Between the elbow joint of a robot arm and its forearm tube, a hollow piece must turn the load path through 90°. All distances are from the point where the two axes cross.

Requirements:
- Both coupling faces lie 65 mm out, 83 to 94 mm across.
- Each neighbour has twelve radial teeth, 1.2 mm high and 6 mm wide with 30° flanks. One is 10 mm wide and lies toward the other opening.
- At each end a clamp pulls on a 30° cone that starts 2.2 mm behind the face, down to an 89 mm neck.
- A rubber band seals on a shoulder 116 mm across, 6 mm behind each face.
- In the elbow joint's flange, a ring of twelve screw heads, 82 mm across, reaches 1 mm past the face into the opening.
- Three wires, a bundle 8 mm wide, pass through with a slack bow.
- An M4 × 6 closing screw sits midway round the outside.
- A hard stop brings 250 N·m in any direction.
- Grinding dust; 4,000 a year.

A curved hollow with an opening at each end calls for a core, and 4,000 a year pays for a metal mould. I cast the bend in A356 by gravity, turn both couplings, mill their notches and powder-coat it with both couplings and the closing screw's thread masked: a coat of some 0.08 mm would more than fill the notches' 0.04 mm of play.

The body is a quarter ring, 116 mm thick, swept at a 59 mm radius. That is exactly the distance to the shoulders, so no straight piece is needed. The price is a sharp inner crotch of 1 mm radius, which needs a chill in the mould.

The wall is 4 mm, and the end walls behind the couplings are 6 mm. The openings narrow to 77 mm behind the teeth and the screw heads, which leaves the 89 mm neck 6 mm thick. Under 250 N·m it sees 250,000 / 30,400 = 8 MPa. Its root has a 1.5 mm radius, because a sharp corner in a casting would start cracks. For the same reason the hollow is rounded by 4 mm where the end walls meet the shell and each other, and by 2 mm at the root of the closing screw's boss.

Inside, a 17 mm boss gives the closing screw its thread, under a recess 3 mm deep.

The model, in build123d:

```python
"""Elbow bend."""

import functools
import math
from dataclasses import dataclass
from build123d import *

UPPER_OFFSET, FOREARM_OFFSET = 176, 39.3  # the tubes' centres, beside the base axis
FLANK = math.tan(math.radians(30))
TEETH = 12
TOOTH = 6
WIDE_TOOTH = 10
NOTCH_DEPTH, NOTCH_PLAY, WIDE_NOTCH = 1.4, 0.04, WIDE_TOOTH + 0.6  # the wide tooth stands free; the eleven others bear the torque
CREST = 2.2
NECK_ROOT = 1.5
THROAT = 3
THROAT_START = 2
THROAT_END = 3.5
GUSSET, CAST_ROUND = 4, 2  # the hollow's radii: at the end walls, and at the root of the boss
KEY_THREAD = 8
SHIELD = 3
SHIELD_LIP = 1.5
BEARING_WIDTH = 7
SNAP_GROOVE = 1.6
SPRING_ROOM = 1
AXLE_SEAT = 12
STAR_THICK = 2
FRICTION_WASHER = 1
DISC_CONE = 0.3
CLUTCH_LENGTH = 10
LOWER_STANDOFF = 20
MIDDLE_STANDOFF = 12
HEAT_PLATE, PAD, BOARD, COVER = 3, 0.5, 1.6, 1.5
READER_SIZE = (7, 16)
READER_GAP = 0.4
OUTPUT_RING = 3


@dataclass(frozen=True)
class Module:
    """A joint module. z is its axis, from the housing's edge toward the cap; the side port points to +x."""
    name: str
    radius: float
    wall: float
    port_z: float  # height of the port's axis
    port_x: float  # the port's coupling face
    band: float  # width of the black ring
    blend: float  # between barrel and port
    rim_z: float
    slant: float
    top_z: float
    cap_round: float
    post_r: float  # standoffs and cap screws
    post_angles: tuple
    top_standoff: int
    bore_r: float  # inside of the coupling
    neck_r: float
    crest_r: float
    band_r: float  # what the black ring lies on
    clamp_screw: tuple  # distance from the axis, head's seat, length
    frame: int  # strain wave size: pitch circle in tenths of an inch
    gear_z: float
    gear_width: float
    gear_r: float
    race_r: float
    spline_r: float
    spline_width: float
    bolt: int
    gear_bolt_r: float
    gear_bolt_length: int
    out_bolt_r: float
    out_bolt_length: int
    web: float  # of the output flange
    o_rings: tuple  # bores of the one in the output flange and the one on the motor shield
    motor: tuple  # outside, stack, end winding, stator bore, rotor bore
    winding: tuple  # slots, poles, bare rim of the stack
    journal: int  # the motor shaft in its bearings
    nose: int  # both its ends
    shaft_bore: float
    key: tuple  # width, length
    circlip: tuple  # thickness, groove's diameter, lug, width, gap
    axle: tuple  # outside, rear seat, bore
    wave: tuple  # the bearings' spring: thickness, free height
    discs: tuple  # the brake's springs: number, outside, bore, thickness, free cone
    brake_r: float
    plug_x: float  # the outer row of plugs
    flat_x: float  # the board's edge, where the wires pass
    wire: float

    port_r = property(lambda s: s.radius - 1)
    clamped = property(lambda s: bool(s.clamp_screw))
    face_z = property(lambda s: -s.band / 2 if s.clamped else -s.band)  # the output's coupling face
    shoulder_x = property(lambda s: s.port_x - s.band - s.face_z)
    port_wall_x = property(lambda s: s.shoulder_x - (s.wall + 2.5 if s.clamped else KEY_THREAD))
    throat_r = property(lambda s: s.bore_r - THROAT if s.clamped else s.bore_r)
    throat_depth = property(lambda s: s.port_x - s.port_wall_x + 0.5)
    pitch_r = property(lambda s: s.frame * 1.27)
    ring_z = property(lambda s: s.gear_z + s.spline_width + 1)  # where the gear's screws bear
    seat_z = property(lambda s: s.gear_z + s.gear_width)
    gear_thread = property(lambda s: s.ring_z + s.gear_bolt_length - s.seat_z + 1.5)
    shield_r = property(lambda s: s.gear_bolt_r - s.bolt)
    bearing_r = property(lambda s: s.journal / 2 + 6)
    front_bearing_z = property(lambda s: s.seat_z + SHIELD - SHIELD_LIP - BEARING_WIDTH)
    shield_seal_z = property(lambda s: s.front_bearing_z - SNAP_GROOVE - 1.4)
    stator_z = property(lambda s: s.seat_z + SHIELD + 1.5 + s.motor[2])
    stator_end = property(lambda s: s.stator_z + s.motor[1])
    window_z = property(lambda s: s.stator_end + 1.5)  # the motor's leads leave toward the port
    rear_bearing_z = property(lambda s: s.stator_end + 2.5)
    rear_z = property(lambda s: s.rear_bearing_z + BEARING_WIDTH + SPRING_ROOM + 1.5)
    cam_z = property(lambda s: s.gear_z + 1)
    cam_end = property(lambda s: s.cam_z + s.key[1] + 4)
    clutch_z = property(lambda s: s.rear_z + 1)
    star_z = property(lambda s: s.clutch_z + FRICTION_WASHER)
    discs_z = property(lambda s: s.star_z + STAR_THICK + FRICTION_WASHER)
    motor_ring_z = property(lambda s: s.discs_z + s.discs[0] * s.discs[3] + DISC_CONE)
    clutch_end = property(lambda s: s.clutch_z + CLUTCH_LENGTH)
    output_ring_z = property(lambda s: s.plate_z - 1.5 - OUTPUT_RING)
    plate_z = property(lambda s: s.rear_z + LOWER_STANDOFF)
    plate_r = property(lambda s: s.post_r + 5)
    drop_x = property(lambda s: s.post_r + 3)  # where the wires run down to the port
    board_z = property(lambda s: s.plate_z + HEAT_PLATE + PAD)
    cover_z = property(lambda s: s.board_z + BOARD + MIDDLE_STANDOFF)
    boss_z = property(lambda s: s.cover_z + COVER + s.top_standoff)
    hub_z = property(lambda s: s.gear_z - 7.5 - AXLE_SEAT)  # outer end of the flange's hub and the wire axle
    axle_end = property(lambda s: s.cover_z - 8)
    axle_seat_r = property(lambda s: s.axle[0] / 2 - 1)
    axle_bearing_r = property(lambda s: s.axle[1] / 2 + 3)
    encoder_r = property(lambda s: s.nose / 2 + 5)
    reader_r = property(lambda s: s.encoder_r + READER_GAP + READER_SIZE[0] / 2)
    dowel_angles = property(lambda s: (s.post_angles[0] + 30, s.post_angles[0] + 210))
    port = property(lambda s: Plane((s.port_x, 0, s.port_z), x_dir=(0, 0, 1), z_dir=(1, 0, 0)))

    def rim(self, lift=0):
        return Plane((0, 0, self.rim_z + lift)).rotated((0, -self.slant, 0))


BEND_LEG = 65
MEDIUM = Module("Medium", radius=59, wall=3.5, port_z=UPPER_OFFSET - FOREARM_OFFSET - BEND_LEG - 6, port_x=72, band=12, blend=6, rim_z=109, slant=17, top_z=139, cap_round=10,
                post_r=49.5, post_angles=(60, 180, 300), top_standoff=5, bore_r=41.5, neck_r=44.5, crest_r=47, band_r=56.5, clamp_screw=(51.3, 9, 16),
                frame=25, gear_z=5, gear_width=34, gear_r=55, race_r=43.5, spline_r=42.5, spline_width=10, bolt=4, gear_bolt_r=51, gear_bolt_length=30,
                out_bolt_r=37.5, out_bolt_length=25, web=8, o_rings=(65, 90), motor=(85, 23, 5.5, 63, 51), winding=(18, 20, 2.2), journal=30, nose=25, shaft_bore=18, key=(4, 10), circlip=(1.2, 23.9, 4.4, 3, 4.2),
                axle=(16, 15, 12), wave=(0.5, 2.2), discs=(3, 41.5, 25.5, 0.5, 0.9), brake_r=33, plug_x=36, flat_x=42, wire=2.4)
UP, DOWN = (Align.CENTER, Align.CENTER, Align.MIN), (Align.CENTER, Align.CENTER, Align.MAX)


def outline(corners, plane=Plane.XZ):
    """A sketch through corners (u, v). A third number rounds the corner, a negative one chamfers it."""
    with BuildSketch(plane) as sketch:
        with BuildLine():
            Polyline(*[corner[:2] for corner in corners], close=True)
        make_face()
        for u, v, size in (corner for corner in corners if len(corner) > 2):
            vertex = sketch.vertices().sort_by_distance((u, v, 0))[0]
            fillet(vertex, size) if size > 0 else chamfer(vertex, -size)
    return sketch.sketch


def tooth_bars(j, height, play=0, wide=WIDE_TOOTH):
    """Radial teeth with 30 degree flanks, hanging from z = 0."""
    with BuildPart() as bars:
        for k in range(TEETH):
            half = ((TOOTH if k else wide) + play) / 2
            plane = Plane.YZ.rotated((0, 0, k * 360 / TEETH)).offset(j.bore_r - 2)
            section = outline([(-half, 0), (-half + FLANK * height, -height), (half - FLANK * height, -height), (half, 0)], plane)
            extrude(section, j.crest_r - j.bore_r + 4, dir=plane.z_dir)
    return bars.part


@functools.cache
def clamp_socket(j):
    """The notched half of a clamp coupling, with its face at z = 0: flank and shoulder meet in one radius."""
    shoulder = -j.band / 2
    with BuildPart() as socket:
        revolve(outline([(j.throat_r, shoulder - 1), (j.crest_r, shoulder - 1), (j.crest_r, shoulder), (j.crest_r + (shoulder + CREST) / FLANK, shoulder, NECK_ROOT),
                         (j.crest_r, -CREST), (j.crest_r, 0), (j.bore_r, 0), (j.bore_r, -THROAT_START), (j.throat_r, -THROAT_END)]), Axis.Z)
        add(tooth_bars(j, NOTCH_DEPTH, NOTCH_PLAY, WIDE_NOTCH), mode=Mode.SUBTRACT)
    return socket.part


BEND_SHOULDER = BEND_LEG - MEDIUM.band / 2
BEND_WALL = BEND_LEG - MEDIUM.port_x + MEDIUM.port_wall_x
BEND_SPOT, BEND_RECESS, BEND_BOSS = 12, 3, 7  # the plug screw's seat lies sunk in the outside of the bend; its head, 4 high, stands 1 proud
BEND_PLUG = Plane((BEND_SHOULDER, 0, BEND_SHOULDER), x_dir=(0, 1, 0), z_dir=(-1, 0, -1)).offset(BEND_SHOULDER + MEDIUM.port_r - BEND_RECESS)
BEND_PORTS = Plane((0, 0, BEND_LEG), x_dir=(1, 0, 0), z_dir=(0, 0, 1)), Plane((BEND_LEG, 0, 0), x_dir=(0, 0, 1), z_dir=(1, 0, 0))


def bend_body(radius):
    with BuildPart() as body:
        with BuildSketch(Plane.XY.offset(BEND_SHOULDER)):
            Circle(radius)
        revolve(axis=Axis((BEND_SHOULDER, 0, BEND_SHOULDER), (0, -1, 0)), revolution_arc=90)
    return body.part


def bend_room():
    with BuildPart() as room:
        add(bend_body(MEDIUM.port_r - MEDIUM.wall - 0.5))
        split(bisect_by=Plane.XY.offset(BEND_WALL), keep=Keep.BOTTOM)
        split(bisect_by=Plane.YZ.offset(BEND_WALL), keep=Keep.BOTTOM)
        fillet(room.edges(), GUSSET)
        with Locations(BEND_PLUG):
            Cylinder(BEND_SPOT / 2 + 2.5, BEND_BOSS, align=DOWN, mode=Mode.SUBTRACT)
        fillet(room.edges().sort_by_distance(tuple(BEND_PLUG.origin))[0], CAST_ROUND)  # the boss's root
    return room.part


with BuildPart() as bend:
    add(bend_body(MEDIUM.port_r))
    add(bend_room(), mode=Mode.SUBTRACT)
    with Locations(*BEND_PORTS):
        Cylinder(MEDIUM.throat_r, MEDIUM.throat_depth, align=DOWN, mode=Mode.SUBTRACT)
        add(clamp_socket(MEDIUM))
    with Locations(BEND_PLUG):
        Cylinder(BEND_SPOT / 2, BEND_RECESS + 1, align=UP, mode=Mode.SUBTRACT)
        Cylinder(2, BEND_BOSS + 1, align=DOWN, mode=Mode.SUBTRACT)

result = bend.part
```
